The lifting carriage of a pallet crane has two hollow posts, each rising from a horizontal beam. The outer wall of each post is a 10 mm steel plate, 194 mm wide, exposed to knocks from slings and loads during erection and service. It needs local stiffening across its plane.

- Datum: the beam's top, and the post's rear edge.
- Stiffen a band near the middle of the wall, from 150 mm or less to 750 mm or more above the beam, to at least three times the bare wall.
- Keep clear of a 24 mm hole centred 60 mm from the rear edge, 660 mm up.
- A sheet guard begins 785 mm up.
- Stand out no more than 15 mm, for the aisle is narrow.
- Indoors, painted with the carriage; 40 a year.

Stiffness across a plate rises with the cube of its thickness, so a flat strip joined to the wall does much for little depth. With 8 mm on the wall's 10, the band is (18/10)³ = 5.8 times as stiff as before, and it stands out only 8 mm. An upright fin would be stiffer, but it would catch slings.

The strip is 45 × 650 mm, laser-cut from S355 so that it welds to the post like with like. It lies from 85 to 130 mm off the rear edge, which leaves 13 mm to the edge of the 24 mm hole. It starts 120 mm above the beam and ends 15 mm below the guard, so the guard can be removed freely.

The corners have a radius of 3 mm, which lets the weld run round them and holds paint better than a sharp corner.

The part in build123d (millimetres):

```python
"""Post rib, drawn flat: x runs forward, with the post's rear edge at 640, and y runs up, with the beam's top at 6550."""

from build123d import *

POST_RIB = (725, 770, 6670, 7320)
POST_RIB_T = 8


def outline(points, plane=Plane.XY):
    """A sketch through corners (x, y), or (x, y, radius) where they are rounded."""
    if sum(a[0] * b[1] - a[1] * b[0] for a, b in zip(points, points[1:] + points[:1])) < 0:
        points = points[::-1]
    with BuildSketch(plane) as sketch:
        Polygon(*[p[:2] for p in points], align=None)
        for x, y, radius in (p for p in points if len(p) > 2 and p[2]):
            fillet(sketch.vertices().sort_by_distance((x, y, 0))[0], radius)
    return sketch.sketch


def prism(points, length, plane=Plane.XY, mode=Mode.ADD):
    extrude(outline(points, plane), length, dir=plane.z_dir, mode=mode)


def rect(x0, x1, y0, y1, radius=0):
    return [(x0, y0, radius), (x1, y0, radius), (x1, y1, radius), (x0, y1, radius)]


with BuildPart() as p:
    prism(rect(*POST_RIB, 3), POST_RIB_T)

result = p.part
```
